- Job: the outer housing of a walking trainer's backpack, over battery and electronics. 100 a year.
- Datum: the metal back plate's rear face (depth rearward), its middle line, and height above the floor.
- Four M3 pillars end 30 deep, at x = ±108, height 886, and x = ±102, height 1265.
- Contents reach 84 deep at height 947 and 108 deep at 1085. They give off heat.
- Behind them a snap-on panel comes off by hand for the battery: 278 wide at height 989, where it is widest, and 146 wide from 1063 to 1242, with its top at 1260.
- Hip carriages, 78 high round height 1046 and 10 deep, slide out through both sides to x = ±195.
- Flat side panels close the front edges above them.
- Stop button: M16, at the left shoulder (x = −115, depth 60, height 1230). Left wall: switch 13.5 × 8.5 at height 944, socket M8 at 988, both at depth 9.
- A top cap covers the air holes in the roof. Two M3 screws hold it from inside, at x = ±36, depth 35.
- Handles load the back plate, not this part. Dry rooms.

The housing is curved both ways and needs bosses, catches and fitted edges. A formed sheet would need all of these added, so it is injection moulded in ABS, in one piece. At 100 a year the mould is the price of that.

The wall is 3 mm, with 2 mm radii in the inside corners. The tool opens rearward with 0.6° of draft. Vents and the switch opening in the side walls need side slides. The notches for carriages and side panels are open to the front, and their edges lean 3° where the tool halves shut on each other, so no further slide is needed there. The seven round holes for stop button, socket, finger, air and top cap run across the tool's way or aslant to it, and are drilled after moulding.

Four bosses take M3 inserts at the pillars. Ribs at the rear opening catch the panel's six hooks, and a 22 mm hole in the floor lets a finger push the panel off. Stop button and socket get flat seats 3.5 mm thick, square to their slanted axes. Warm air leaves through two 20 mm holes in the roof. Both shoulders are hollowed beside a raised spine.

The part in build123d (millimetres):

```python
"""Backpack shell. X to the wearer's right from the middle line, Y forward, Z up from the floor; the back plate's rear face lies at y = PACK_Y, so depth runs toward -Y."""

import functools
import math
from collections import defaultdict
from build123d import *

CLEARANCE = {3: 3.4, 4: 4.5, 5: 5.5, 6: 6.6}
INSERT_D, INSERT_LENGTH = 4, 5
LONG_PILLAR = 30
DRAFT = 0.6
SHUT_OFF = math.tan(math.radians(3))  # the slope of an edge at which a mould's two halves shut on each other
ARM_Z = 1046
CARRIAGE_H = 78
PACK_Y = -125
PACK_WALL = 3
PANEL_T = 3.2
PACK_FILLET = 2  # in the shell's inside corners
PACK_ROWS = [(862, 122, 120, -180, -199), (888, 137, 135, -183, -210), (905, 146, 144, -184, -215), (940, 156, 154, -187, -223), (990, 164, 160, -192, -233), (1040, 165, 150, -204, -242),
             (1120, 163, 132, -219, -251), (1190, 157, 125, -223, -252), (1235, 154, 123, -219, -247), (1260, 152, 125, -208, -237), (1296, 149, 134, -170, -200)]
SCOOP_ROWS = [(1020, 80, -256, -203, 74), (1090, 83, -237, -197, 76), (1150, 88, -218, -190, 76), (1210, 95, -198, -179, 68),
              (1255, 96, -184, -170, 56), (1300, 88, -164, -156, 6)]
PACK_TOP = 1287
PACK_OUTLINE = [(112, 868, 60), (175, 921), (175, 1248), (120, 1273, 200), (58, PACK_TOP, 60)]
PANEL = [(121, 904, 18), (143, 1005, 30), (73, 1042, 35), (73, 1260, 18)]
PANEL_LOW, PANEL_GAP = 894, 1.6
PANEL_HOOKS = [(73, 1085, 0), (73, 1205, 0), (131, 950, 12.3)]  # on the panel's edge, with its slant
FLANK_Z, FLANK_X, FLANK_LEAN, FLANK_YAW = 1080, 154.5, 4.5, 18  # the flat side panels, here called flanks, lean inward toward the top and the rear
FLANK_CORNER = (-165, 1253)
HANDLE_Y = -160
STOP_AT, STOP_OUT = (-115, -185.5, 1230), (-0.29, -0.93, 0.23)
ROCKER_AT, JACK_AT = (-157, -134, 944), (-164, -134, 988)
SHELL_SCREWS = [(x * s, z) for x, z in ((108, 886), (102, 1265)) for s in (-1, 1)]
TOP_CAP_SCREWS = [(-36, -160), (36, -160)]
UP = (0, 0, 1)
FRONT = (0, 1, 0)
CUT = Mode.SUBTRACT


def both_sides(half):
    """A symmetric outline from its right half."""
    return [*half, *[(-p[0], *p[1:]) for p in reversed(half) if p[0]]]


def at(points, z, out=UP, plane=Plane.XY):
    """Places on a face at height z, whose own Z points out of it."""
    return [plane.location * Plane((x, y, z), z_dir=out).location for x, y in points]


def aimed(point, out):
    return Plane(point, z_dir=out).location


def outline(points):
    """A polygon; a third number rounds that corner."""
    area = sum(a[0] * b[1] - b[0] * a[1] for a, b in zip(points, [*points[1:], points[0]]))
    with BuildSketch() as sketch:
        Polygon(*[p[:2] for p in points][:: 1 if area > 0 else -1], align=None)
        for x, y, radius in (p for p in points if len(p) > 2):
            fillet(sketch.vertices().sort_by_distance((x, y, 0))[0], radius)
    return sketch.sketch


def oblong(x0, x1, y0, y1, radius=0):
    with BuildSketch() as sketch:
        with Locations(((x0 + x1) / 2, (y0 + y1) / 2)):
            RectangleRounded(abs(x1 - x0), abs(y1 - y0), radius) if radius else Rectangle(abs(x1 - x0), abs(y1 - y0))
    return sketch.sketch


def discs(radius, points=((0, 0),)):
    with BuildSketch() as sketch:
        with Locations(*points):
            Circle(radius)
    return sketch.sketch


def track(width, *points):
    """A slot with round ends through the points."""
    with BuildSketch() as sketch:
        for (x0, y0), (x1, y1) in zip(points, points[1:]):
            with Locations(((x0 + x1) / 2, (y0 + y1) / 2)):
                SlotCenterToCenter(math.hypot(x1 - x0, y1 - y0), width, rotation=math.degrees(math.atan2(y1 - y0, x1 - x0)))
    return sketch.sketch


def grown(sketch, by):
    with BuildSketch() as larger:
        add(sketch)
        offset(amount=by)
    return larger.sketch


def slab(sketch, z0, z1, mode=Mode.ADD, plane=Plane.XY):
    """Extrudes a sketch between two heights."""
    return extrude(plane.offset(z0) * sketch, amount=z1 - z0, dir=plane.z_dir, mode=mode)


def turned(profile, mode=Mode.ADD):
    """Revolves a half section of (radius, height) about Z."""
    return revolve(Plane.XZ * outline(profile), axis=Axis.Z, mode=mode)


def bore(places, steps):
    """Holes of (diameter, depth) steps, down from each place."""
    with BuildPart() as tool:
        turned([(0, 0), *[(d / 2, -depth) for d, depth in steps], (0, -steps[-1][1])])
    with Locations(*places):
        add(tool.part, mode=CUT)


def drilled(places, d, depth):
    bore(places, [(d, 0), (d, depth)])


def creases(part, angle):
    """The edges at which its faces turn by more than the angle."""
    normals = defaultdict(list)
    for face in part.faces():
        for edge in face.edges():
            normals[edge].append(face.normal_at(edge @ 0.5))
    return ShapeList(edge for edge, ways in normals.items() if ways[0].get_angle(ways[-1]) > angle)


def row_at(rows, z):
    """The row at any height, on a smooth curve through the given rows."""
    k = max(i for i in range(len(rows) - 1) if i == 0 or rows[i][0] <= z)
    slope = lambda i, j: (rows[min(i + 1, len(rows) - 1)][j] - rows[max(i - 1, 0)][j]) / (rows[min(i + 1, len(rows) - 1)][0] - rows[max(i - 1, 0)][0])
    h = rows[k + 1][0] - rows[k][0]
    t = (z - rows[k][0]) / h
    return [(1 + 2 * t) * (1 - t) ** 2 * rows[k][j] + t * (1 - t) ** 2 * h * slope(k, j) + t * t * (3 - 2 * t) * rows[k + 1][j] + t * t * (t - 1) * h * slope(k + 1, j) for j in range(len(rows[0]))]


def evenly(rows, count):
    return [row_at(rows, rows[0][0] + (rows[-1][0] - rows[0][0]) * k / (count - 1)) for k in range(count)]


def back_y(x, z):
    """Where the back's outer face lies."""
    *_, half, corner, spine = row_at(PACK_ROWS, z)
    radius = (half**2 + (corner - spine) ** 2) / (2 * (corner - spine))
    return spine + radius - math.sqrt(radius**2 - x**2)


def pack_section(z, wide, half, corner, spine, inset):
    front = PACK_Y + inset
    with BuildSketch(Plane.XY.offset(z)) as section:
        with BuildLine():
            Polyline((half, corner), (wide, front), (-wide, front), (-half, corner))
            ThreePointArc((-half, corner), (0, spine), (half, corner))
        make_face()
        fillet(section.vertices().group_by(Axis.Y)[0], 9 - inset)
    return section.sketch


@functools.cache
def pack_body(inset=0):
    """The backpack's bulk, or what lies so deep inside it."""
    sections = []
    for z, wide, half, corner, spine in evenly(PACK_ROWS, 15):
        deep = inset * math.hypot(1, row_at(PACK_ROWS, z + 1)[-1] - spine)
        sections.append(pack_section(z, wide - inset, half - inset, corner + 0.6 * deep, spine + deep, inset))
    with BuildPart() as body:
        loft(sections)
    return body.part


@functools.cache
def scoops(inset=0):
    """What is hollowed out of the two shoulders, beside the spine."""
    sections = []
    for z, x, y, shoulder, flank in evenly(SCOOP_ROWS, 8):
        edge = y + (shoulder - y) * (180 - x) / (150 - x)
        sections.append(Plane.XY.offset(z) * outline([(x - inset, y + inset, 3 + inset), (flank - inset, -290), (180, -290), (180, edge + 1.3 * inset)]))
    with BuildPart() as hollow:
        loft(sections)
        mirror(about=Plane.YZ)
    return hollow.part


def rearward(sketch, y0, y1, taper, mode=Mode.ADD):
    """Extrudes a view from behind from y0 to y1; it narrows by the taper."""
    return extrude(Plane.XZ.offset(-y0) * sketch, amount=y0 - y1, taper=taper, mode=mode)


def pack_outline(inset=0):
    sketch = outline(both_sides(PACK_OUTLINE))
    return grown(sketch, -inset) if inset else sketch


def panel_outline(more):
    return grown(outline(both_sides([(0, PANEL_LOW, 900), *PANEL])), more)


def hook_places():
    """X out across the panel's edge, Y forward from its outer face."""
    return [Pos(side * x, back_y(x, z), z) * Rot(0, 90 - side * (90 - slant), 0) for x, z, slant in PANEL_HOOKS for side in (-1, 1)]


def cored_boss(x, z, y, deep):
    """A boss for an M3 insert, from y rearward into the wall."""
    with BuildPart() as boss:
        rearward(discs(3.6, [(x, z)]), y, y - deep - 8, -DRAFT)
        bore([aimed((x, y, z), FRONT)], [(INSERT_D, 0), (INSERT_D, INSERT_LENGTH), (3.4, deep)])
    return boss.part


def flank_plane(side, yaw=FLANK_YAW):
    """The outer face of a black flank: X along y (backward on the left), Y up the slope from the floor's level, Z outward."""
    lean = math.radians(FLANK_LEAN)
    slope = Vector(-side * math.sin(lean), 0, math.cos(lean))
    leaning = Plane(Vector(side * FLANK_X, HANDLE_Y, FLANK_Z), x_dir=(0, side, 0), z_dir=(side * math.cos(lean), 0, math.sin(lean)))
    return Plane(leaning.location * Rot(0, -side * yaw, 0) * Pos(-side * HANDLE_Y, -FLANK_Z, 0))


def flank_top(y, gap=0):
    """A point of a flank's upper edge, which rises toward the front as its notch in the shell must"""
    return y, FLANK_CORNER[1] + gap + (y - FLANK_CORNER[0]) * SHUT_OFF


def on_flank(side, points):
    return [(side * y, *rest) for y, *rest in points]


FLANK_REAR = [(-138, 1086), (-183, 1112, 14), (-184, 1150, 150), (-170, 1225, 150), FLANK_CORNER]
STOP_PLANE = Plane(STOP_AT, x_dir=(-STOP_OUT[1], STOP_OUT[0], 0), z_dir=STOP_OUT)
ROCKER_PLANE = Plane(ROCKER_AT, x_dir=(0.03, -1, 0), z_dir=(-1, -0.03, -0.2))
JACK_PLANE = Plane(JACK_AT, x_dir=(0.06, -1, 0), z_dir=(-1, -0.06, -0.09))
FLOOR_PLANE = Plane(Pos(0, PACK_Y + 1, PACK_OUTLINE[0][1]) * Rot(180 - DRAFT, 0, 0))
FINGER_HOLE, FINGER_AT = 22, (0, 56)  # a finger goes in from below and pushes the back panel off
ROOF_PLANE = Plane(Pos(0, PACK_Y + 1, PACK_TOP) * Rot(DRAFT, 0, 0) * Pos(0, -PACK_Y - 1, 0))
SEAT_T, STOP_HOLE, JACK_HOLE, ROOF_VENT, ROOF_VENTS = 3.5, 16.5, 8.2, 20, [(-13, -160), (13, -160)]


def side_hole(sketch, side):
    extrude(Plane.YZ.offset(side * 146) * sketch, amount=side * 30, taper=-DRAFT, mode=CUT)


def stop_seat(radius, z, way, flare):
    """A cone on the stop button's axis that opens from a flat seat."""
    with BuildPart() as cone:
        turned([(0, z), (radius, z), (radius + flare, z + way), (0, z + way)])
    return STOP_PLANE * cone.part


@functools.cache
def shell_outside():
    """The shell as a solid, with a pocket for each opening."""
    with BuildPart() as pocket:
        rearward(panel_outline(PANEL_GAP / 2 - 0.5), -175, -270, -DRAFT)
        add(pack_body(PANEL_T), mode=CUT)
    with BuildPart() as solid:
        add(pack_body())
        rearward(pack_outline(), PACK_Y + 1, -300, DRAFT, Mode.INTERSECT)
        add(scoops(), mode=CUT)
        add(pocket.part, mode=CUT)
        add(stop_seat(12.5, 0, -3, 1.5))
        add(stop_seat(13, 0, 4, 3), mode=CUT)
        slab(discs(6.5), -2, 0, plane=JACK_PLANE)
        slab(oblong(-6, 6, -8.5, 8.5, 1), -2, 0, plane=ROCKER_PLANE)
        _, y, z = ROCKER_AT
        side_hole(oblong(y - 4.2, y + 4.3, z - 6.6, z + 7.3), -1)
        for side in (-1, 1):
            for k in range(6):  # vents
                side_hole(track(2.3, (-172 + k, 930 + 6.5 * k), (-148 + k, 930 + 6.5 * k)), side)
    return solid.part


@functools.cache
def shell_room():
    """The hollow of the shell, with the notches that are open toward the front."""
    with BuildPart() as catch:  # the panel hooks behind one rib and lies on the other
        rearward(oblong(-0.1, 10, -1, 1), 15, -6, -DRAFT)
        rearward(oblong(-6, 10, 7, 9), 12, -6, -DRAFT)
    low, high, lean = ARM_Z - CARRIAGE_H / 2 - 1, ARM_Z + CARRIAGE_H / 2 + 3, 12 * SHUT_OFF
    notch = [(-124, low - lean), (-136, low), (-136, ARM_Z - 5 - lean), (-146, ARM_Z - 5, 2), (-146, ARM_Z + 5, 2), (-136, ARM_Z + 5 + lean), (-136, high), (-124, high + lean)]
    flank = [(-110, 1069.3), *[(y - 0.3, z - 0.3, *r) for y, z, *r in FLANK_REAR[1:-1]], flank_top(FLANK_CORNER[0] - 0.3, 0.3), flank_top(-110, 0.3)]
    with BuildPart() as room:
        add(pack_body(PACK_WALL))
        rearward(pack_outline(PACK_WALL), PACK_Y + 1, -300, DRAFT, Mode.INTERSECT)
        add(scoops(PACK_WALL), mode=CUT)
        fillet(creases(room.part, 30).filter_by(lambda edge: edge.center().Y < PACK_Y), PACK_FILLET)
        add(stop_seat(10.5, -SEAT_T, 3, 2), mode=CUT)
        add(stop_seat(11, -SEAT_T, -4, 2.5))
        slab(outline([(-10, -7.3), (6.5, -6.5), (6.5, 6.5), (-10, 7.3)]), -8, -SEAT_T, plane=JACK_PLANE)
        for x, z in SHELL_SCREWS:
            add(cored_boss(x, z, PACK_Y - LONG_PILLAR, 33 if z < ARM_Z else 18), mode=CUT)
        with Locations(*hook_places()):
            add(catch.part, mode=CUT)
        for side in (-1, 1):
            slab(outline(on_flank(side, flank)), -6.5, 12, plane=flank_plane(side))
            slab(outline(notch), side * 147, side * 170, plane=Plane.YZ)  # the carriage slides out here
    return room.part


with BuildPart() as shell:
    add(shell_outside())
    add(shell_room(), mode=CUT)
    drilled(at([(0, 0)], 1, plane=STOP_PLANE), STOP_HOLE, 6)
    drilled(at([(0, 0)], 1, plane=JACK_PLANE), JACK_HOLE, 6)
    drilled(at([FINGER_AT], 1, plane=FLOOR_PLANE), FINGER_HOLE, 6)
    drilled(at(TOP_CAP_SCREWS, 1, plane=ROOF_PLANE), CLEARANCE[3], 6)
    drilled(at(ROOF_VENTS, 1, plane=ROOF_PLANE), ROOF_VENT, 6)  # warm air leaves through the top cap

result = shell.part
```
